Please design the guard round a quadcopter's camera. Datum: top of the floor plate on the craft's centreline, x across, y toward the tail, z up.

The floor has 3.2 mm holes at x ±21.5, y -106 and y -52. The camera's bracket stands inside from y -105 to -80: 31 mm wide and 35.6 high, with feet 42 mm wide, 7 high, from y -97 to -80. Its tilt screws lie at y -95, z 20.5, with 5 mm heads that end at x ±18, and must be reached with a key from each side. On them the camera tilts up by as much as 30°; its nose, 16 mm across, reaches y -112 when level, and up to y -113.8 and z 36 when tilted. The guard is lowered over all this. Cables come down behind the bracket, near y -50.

Propellers of 89 mm radius turn about (±118, -102), at z 23 to 34; stay at least 4 mm away. Users bolt a plate with M3 screws at z 39, above the floor holes. A crash pushes with 70 N, backward or down, on the top front edge. 400 a year, outdoors.

The guard must be stiff, threaded at both ends and open at the sides. Milling it in one piece from 6061-T6 avoids joints that would work loose, and at 400 a year needs no casting tool.

Four 6 mm posts stand over the floor holes, 39 mm high, each tapped M3 at top and bottom. Walls 3 mm thick join them front to rear. The outside is 49 mm wide, which leaves 4.5 mm to the propellers.

Each wall is opened into four triangles between crossed braces 3.6 mm wide. If one wall takes the whole 70 N backward, a brace carries 70 / cos 35.6° = 86 N on 10.8 mm², or 8 MPa. The front triangle lies over the tilt screw and lets the key through.

A bridge 3 mm thick ties the walls above the camera and passes its bracket by 0.4 mm. Behind it the top is open for the cables. The inside blends have a radius of 5.5 mm, so a 10 mm cutter can hollow the block.

With round front posts the guard would end at y -109. The camera's nose would stand 3 mm ahead of it when level and up to 4.8 mm when tilted, and could strike a wall first. Both front posts are therefore drawn out forward to y -115 over their full height, still 6 mm wide. They end 3 mm ahead of the level nose and at least 1.2 mm ahead of the tilted one. This adds 7.6 g.

CAD program (CadQuery, mm):

```python
"""Nose cage."""

import math
import cadquery as cq

M3 = 3
TAP_DRILL, TAP_DEPTH, DRILL_DEPTH = 2.5, 7.5, 9.5  # blind M3 holes in the posts
MOUTH = 0.3  # lead-in of the holes
NOSE_X, NOSE_FRONT, NOSE_REAR = 21.5, -106, -52  # posts of the nose cage
NOSE_TIP = -115  # the front posts are drawn out to here, ahead of the camera's nose
POST_D = 6
NOSE_H, NOSE_WALL, NOSE_BLEND = 39, 3, 5.5  # the blend suits a 10 mm cutter
BRIDGE_T, BRIDGE_FRONT, BRIDGE_REAR, BRIDGE_FLAT = 3, -98.5, -89.5, 11
BRIDGE_RECESS, BRIDGE_RECESS_DEPTH = (22, 4, 1.5), 0.6
NOSE_CROSS = (-77.5, 20, 40.5, 29)  # centre y, centre height, length, height of the crossed bay
NOSE_SLOT = (-101, 22, 25, 3)  # centre y, centre height, height, width
BRACE, WINDOW_R = 3.6, 1.4


def pair(x, y):
    return [(x, y), (-x, y)]


NOSE_POSTS = pair(NOSE_X, NOSE_FRONT) + pair(NOSE_X, NOSE_REAR)


def symmetric(half):
    """The corners of a left half, continued down the right side."""
    return half + [(-x, y) for x, y in reversed(half)]


def crossed_bay(centre, height, long, high):
    """Four triangular windows between two crossed braces."""
    slant = math.degrees(math.atan2(high, long))
    bay = (
        cq.Sketch()
        .rect(long, high)
        .rect(2 * long, BRACE, angle=slant, mode="s")
        .rect(2 * long, BRACE, angle=-slant, mode="s")
        .vertices()
        .fillet(WINDOW_R)
    )
    return (
        cq.Workplane("YZ", origin=(0, centre, height))
        .placeSketch(bay)
        .extrude(NOSE_X + POST_D, both=True)
    )


def tapped_hole():
    """The room of a blind M3 hole that enters at z = 0 and runs down: lead-in, thread, and the drilled end."""
    point = TAP_DRILL / 2 / math.tan(math.radians(70))
    return (
        cq.Workplane("XZ")
        .polyline([
            (0, 0),
            (0, -DRILL_DEPTH - point),
            (TAP_DRILL / 2, -DRILL_DEPTH),
            (TAP_DRILL / 2, -TAP_DEPTH),
            (M3 / 2, -TAP_DEPTH),
            (M3 / 2, -MOUTH),
            (M3 / 2 + MOUTH, 0),
        ])
        .close()
        .revolve(360, (0, 0), (0, 1))
    )


def nose_walls():
    """The two side walls with their posts; the rear posts are square on the outside."""
    post_r = POST_D / 2
    outside = NOSE_X + post_r
    inside = outside - NOSE_WALL
    back = NOSE_REAR + post_r
    # the blend touches both the wall and the round of the post
    run = inside - NOSE_BLEND - NOSE_X
    rise = math.sqrt((post_r + NOSE_BLEND) ** 2 - run**2)
    share = post_r / (post_r + NOSE_BLEND)
    touch_x, touch_y = NOSE_X + share * run, share * rise
    return (
        cq.Workplane("XY")
        .moveTo(outside, NOSE_TIP + post_r)
        .lineTo(outside, back - 1)
        .tangentArcPoint((outside - 1, back), relative=False)
        .lineTo(NOSE_X, back)
        .tangentArcPoint((touch_x, NOSE_REAR - touch_y), relative=False)
        .tangentArcPoint((inside, NOSE_REAR - rise), relative=False)
        .lineTo(inside, NOSE_FRONT + rise)
        .tangentArcPoint((touch_x, NOSE_FRONT + touch_y), relative=False)
        .tangentArcPoint((NOSE_X - post_r, NOSE_FRONT), relative=False)
        .lineTo(NOSE_X - post_r, NOSE_TIP + post_r)  # the front post, drawn out forward
        .tangentArcPoint((outside, NOSE_TIP + post_r), relative=False)
        .close()
        .extrude(NOSE_H)
        .mirror("YZ", union=True)
    )


def nose_bridge():
    """The bridge that ties the walls above the camera."""
    inside = NOSE_X + POST_D / 2 - NOSE_WALL
    corners = symmetric([
        (BRIDGE_FLAT, BRIDGE_FRONT),
        (NOSE_X - POST_D / 2, NOSE_FRONT - 1),
        (NOSE_X - POST_D / 2, NOSE_FRONT - 4),
        (inside + 1, NOSE_FRONT),
        (inside + 1, BRIDGE_REAR + 8),
        (inside, BRIDGE_REAR + 8),
        (inside, BRIDGE_REAR),
    ])
    blended = (BRIDGE_FRONT, NOSE_FRONT - 1, BRIDGE_REAR)
    return (
        cq.Workplane("XY", origin=(0, 0, NOSE_H - BRIDGE_T))
        .polyline(corners)
        .close()
        .extrude(BRIDGE_T)
        .edges("|Z")
        .filter(lambda e: any(abs(e.Center().y - y) < 0.01 for y in blended))
        .fillet(NOSE_BLEND)
    )


def nose_slot(centre, height, long, wide):
    return (
        cq.Workplane("YZ", origin=(0, centre, height))
        .slot2D(long, wide, 90)
        .extrude(NOSE_X + POST_D, both=True)
    )


recess_length, recess_width, recess_r = BRIDGE_RECESS
recess = (
    cq.Workplane("XY", origin=(0, (BRIDGE_FRONT + BRIDGE_REAR) / 2, NOSE_H))
    .rect(recess_length, recess_width)
    .extrude(-BRIDGE_RECESS_DEPTH)
    .edges("|Z")
    .fillet(recess_r)
)

cage = (
    nose_walls()
    .union(nose_bridge())
    .cut(crossed_bay(*NOSE_CROSS))
    .cut(nose_slot(*NOSE_SLOT))
    .cut(recess)
)

# tapped holes enter the top and the bottom of the posts
top_hole = tapped_hole()
bottom_hole = top_hole.rotate((0, 0, 0), (1, 0, 0), 180)
for x, y in NOSE_POSTS:
    cage = cage.cut(top_hole.translate((x, y, NOSE_H))).cut(bottom_hole.translate((x, y, 0)))

result = cage
```
